This piece joins a drone's rotor arm to its hinge. Positions are from the pivot axis, x outboard along the arm.

- Hinge fork: cheeks 23 mm apart, 30 mm over; their front faces stop the open arm at x = 6.
- Pivot: two bushes, 7 mm outside with 0.5 mm flanges. Between them turns a lead roller, 15 mm across and 15 long.
- Arm tube: 25 mm, axis 7 mm above the pivot, inner end at x = 14. An 18 mm grommet leads wires into it.
- Open, the arm rises 3 degrees; it folds 70 degrees down. A cross bolt in the fork, 12 mm inboard and 14 mm up (measured level, not along the arm), 5 mm thick, its sole 4.9 mm wide and rising outboard at 5 degrees from level, must hold it at both ends. It draws back 10 mm inboard to free the arm.
- On top, at x = 22: an M4 set screw into the tube, and a mast foot with M3 screws 10.5 mm either side.
- At x = 278: 74 N of lift, or 100 N down by hand.
- 240 a year.

Lift makes 74 x 0.278 = 20.6 N m. A flange 30 mm wide and 4 mm thick takes it straight onto both cheeks, so the lock is idle in flight.

A hand's push loads the lock with 100 x 278 / 12 = 2.3 kN. It reaches a sloped ledge on two ears of 3.3 mm, at about 70 MPa, which 6061-T6 carries. The ears are 15.2 mm apart for the roller and 21.8 mm over, so with the bush flanges they fill the fork to 0.2 mm. Below the ledge the tail has a round rim, on which the bolt rides during folding, and then a hook that catches over the bolt.

The tube sits 30 mm deep in a 25.1 mm bore. A 1.5 mm slit underneath and two M3 screws close it. A flat ridge on top gives the mast foot a seat and the set screw its thread.

It is milled from solid, which suits 240 a year, then anodised.

The model, in FreeCAD:

```python
"""Arm socket."""

import math

import FreeCAD as App
import Part
from FreeCAD import Vector

M3 = 3
M4 = 4
M3_CLEAR = 3.4
DIHEDRAL = 3
FOLD = 70  # down from open to the fork's other stop, where the lock catches too
FORK_W = 30
SHOULDER = 6
BUSH_D = 7
ROLLER_D = 15
TAIL_W, TAIL_GAP, TAIL_R, TAIL_REACH, TAIL_THROAT, HOOK_PLAY = 21.8, 15.2, 7, 22, 3.2, 0.25
LOCK_X = -12
LOCK_Z = 14
LOCK_FLAT = 2.5
WEDGE = 5
ARM_Z, SOCKET_D, SOCKET_SEAT, SOCKET_END, SOCKET_FLANGE, SOCKET_WAY = 7, 29, 14, 44, 4, 18
SOCKET_BACK, SOCKET_PLAY = ROLLER_D / 2 + 1, 0.1
RIDGE, MAST_X = 16.5, 22
LUG_W, LUG_FILLET, SLIT = 12, 6.2, 1.5
SOCKET_LUG, SOCKET_SCREW, SOCKET_SCREW_XS = 23.5, 19.5, (22, 37)
ARM_D = 25
FOOT_SCREW_X = 10.5
BOTH = (1, -1)


def swung(point, angle):
    """A point of a plane, turned about the origin."""
    c, s = math.cos(math.radians(angle)), math.sin(math.radians(angle))
    return (point[0] * c - point[1] * s, point[0] * s + point[1] * c)


def rod(d, start, end):
    """A round bar between two points."""
    way = Vector(*end) - Vector(*start)
    return Part.makeCylinder(d / 2, way.Length, Vector(*start), way)


def block(xs, ys, zs):
    """A block between two limits on each axis."""
    return Part.makeBox(xs[1] - xs[0], ys[1] - ys[0], zs[1] - zs[0], Vector(xs[0], ys[0], zs[0]))


def mirrored(half):
    """The whole outline from its half on +x."""
    return [*half, *[(-p[0], *p[1:]) for p in reversed(half) if p[0]]]


def across(u, v):
    """A point of the shoulder's plane, from the arm's axis."""
    return Vector(SHOULDER, u, ARM_Z + v)


def seat(d, depth, mouth, lead=0.5):
    """A bore along the arm with a lead-in, sunk behind its mouth at x."""
    bore = Part.makeCylinder(d / 2, depth, Vector(mouth - depth, 0, ARM_Z), Vector(1, 0, 0))
    cone = Part.makeCone(d / 2, d / 2 + lead, lead, Vector(mouth - lead, 0, ARM_Z), Vector(1, 0, 0))
    return bore.fuse(cone)


def sole_z(x):
    """The lock bolt's sloping sole, from the bolt's axis."""
    return x * math.tan(math.radians(WEDGE)) - LOCK_FLAT


def make_tail():
    """Open, the ledge lies under the bolt's sole; folded, the hook lies over its top. Between them the bolt rides on the rim."""
    far = 1.5 * TAIL_REACH
    tip, near = (swung((x, LOCK_Z + sole_z(x - LOCK_X)), -DIHEDRAL) for x in (-far, 0))
    root = near[1] + (SHOULDER - near[0]) * math.tan(math.radians(WEDGE - DIHEDRAL))
    hook, throat = (swung((x, LOCK_Z + LOCK_FLAT + HOOK_PLAY), FOLD - DIHEDRAL) for x in (-far, -TAIL_R))
    heel = (-TAIL_R * math.tan(math.radians((90 - FOLD + DIHEDRAL) / 2)), -TAIL_R)
    points = [(SHOULDER + 1, -TAIL_R), (SHOULDER + 1, root + 5), (SHOULDER, root + 5), (SHOULDER, root), tip, hook, throat, heel]
    corners = [Vector(x, -TAIL_W / 2, z) for x, z in points]
    tail = Part.Face(Part.makePolygon(corners + corners[:1])).extrude(Vector(0, TAIL_W, 0))
    tail = tail.common(rod(2 * TAIL_REACH, (0, -TAIL_W / 2, 0), (0, TAIL_W / 2, 0)))
    for corner, radius in (((SHOULDER, root), TAIL_THROAT), (throat, TAIL_THROAT), (heel, TAIL_R), (tip, 0.5), (hook, 0.5)):
        place = Vector(corner[0], 0, corner[1])
        edges = [e for e in tail.Edges if abs(e.CenterOfMass.y) < 0.01]
        edge = min(edges, key=lambda e: e.CenterOfMass.distanceToPoint(place))
        tail = tail.makeFillet(radius, [edge])
    return tail


def socket_side(s):
    """One side of the socket's section, from the ridge down to the lug's end."""
    r, side = SOCKET_D / 2, LUG_W / 2
    flank = swung((r, 0), 45)
    top = SOCKET_D / math.sqrt(2) - RIDGE
    # centre of the fillet between the round and the lug
    cu = side + LUG_FILLET
    cv = -math.sqrt((r + LUG_FILLET) ** 2 - cu ** 2)
    k = r / (r + LUG_FILLET)
    half = math.atan2(-cv, cu) / 2
    middle = (cu - LUG_FILLET * math.cos(half), cv + LUG_FILLET * math.sin(half))
    bend = math.sqrt(0.5)
    return [
        Part.LineSegment(across(s * top, RIDGE), across(s * flank[0], flank[1])).toShape(),
        Part.Arc(across(s * flank[0], flank[1]), across(s * r, 0), across(s * cu * k, cv * k)).toShape(),
        Part.Arc(across(s * cu * k, cv * k), across(s * middle[0], middle[1]), across(s * side, cv)).toShape(),
        Part.LineSegment(across(s * side, cv), across(s * side, 1 - SOCKET_LUG)).toShape(),
        Part.Arc(
            across(s * side, 1 - SOCKET_LUG),
            across(s * (side - 1 + bend), 1 - SOCKET_LUG - bend),
            across(s * (side - 1), -SOCKET_LUG),
        ).toShape(),
    ]


def make_socket():
    """A round section with a ridge on top and a clamp lug below."""
    top = SOCKET_D / math.sqrt(2) - RIDGE
    end = LUG_W / 2 - 1
    edges = [
        *socket_side(1),
        Part.LineSegment(across(end, -SOCKET_LUG), across(-end, -SOCKET_LUG)).toShape(),
        *reversed(socket_side(-1)),
        Part.LineSegment(across(-top, RIDGE), across(top, RIDGE)).toShape(),
    ]
    return Part.Face(Part.Wire(edges)).extrude(Vector(SOCKET_END - SHOULDER, 0, 0))


def make_flange():
    """The plate between the socket and the tail, its outer corners rounded."""
    points = mirrored([(LUG_W / 2 + 1, -SOCKET_LUG), (FORK_W / 2, -12), (FORK_W / 2, 11), (LUG_W / 2 + 1, RIDGE)])
    corners = [across(*p) for p in points]
    flange = Part.Face(Part.makePolygon(corners + corners[:1])).extrude(Vector(SOCKET_FLANGE, 0, 0))
    edges = [
        e for e in flange.Edges
        if abs(e.CenterOfMass.x - SHOULDER - SOCKET_FLANGE / 2) < 0.01
        and abs(abs(e.CenterOfMass.y) - FORK_W / 2) < 0.01
    ]
    return flange.makeFillet(3, edges)


part = make_socket().fuse(make_flange()).removeSplitter()
part = part.fuse(make_tail()).removeSplitter()

cuts = [
    block((-TAIL_REACH - 1, SOCKET_BACK), (-TAIL_GAP / 2, TAIL_GAP / 2), (ARM_Z - SOCKET_LUG, ARM_Z + RIDGE)),
    rod(BUSH_D, (0, -TAIL_W / 2, 0), (0, TAIL_W / 2, 0)),
    seat(ARM_D + SOCKET_PLAY, SOCKET_END - SOCKET_SEAT, SOCKET_END),
    rod(SOCKET_WAY, (SOCKET_BACK - 0.5, 0, ARM_Z), (SOCKET_SEAT, 0, ARM_Z)),
    block((SHOULDER, SOCKET_END), (-SLIT / 2, SLIT / 2), (ARM_Z - SOCKET_LUG, ARM_Z)),
]
for x in SOCKET_SCREW_XS:
    cuts.append(rod(M3_CLEAR, (x, 0, ARM_Z - SOCKET_SCREW), (x, LUG_W, ARM_Z - SOCKET_SCREW)))
    cuts.append(rod(M3, (x, 0, ARM_Z - SOCKET_SCREW), (x, -LUG_W, ARM_Z - SOCKET_SCREW)))
cuts.append(rod(M4, (MAST_X, 0, ARM_Z), (MAST_X, 0, ARM_Z + RIDGE)))
for s in BOTH:
    x = MAST_X + s * FOOT_SCREW_X
    cuts.append(rod(M3, (x, 0, ARM_Z), (x, 0, ARM_Z + RIDGE)))
for tool in cuts:
    part = part.cut(tool)

result = part.removeSplitter()
Part.show(result)
```
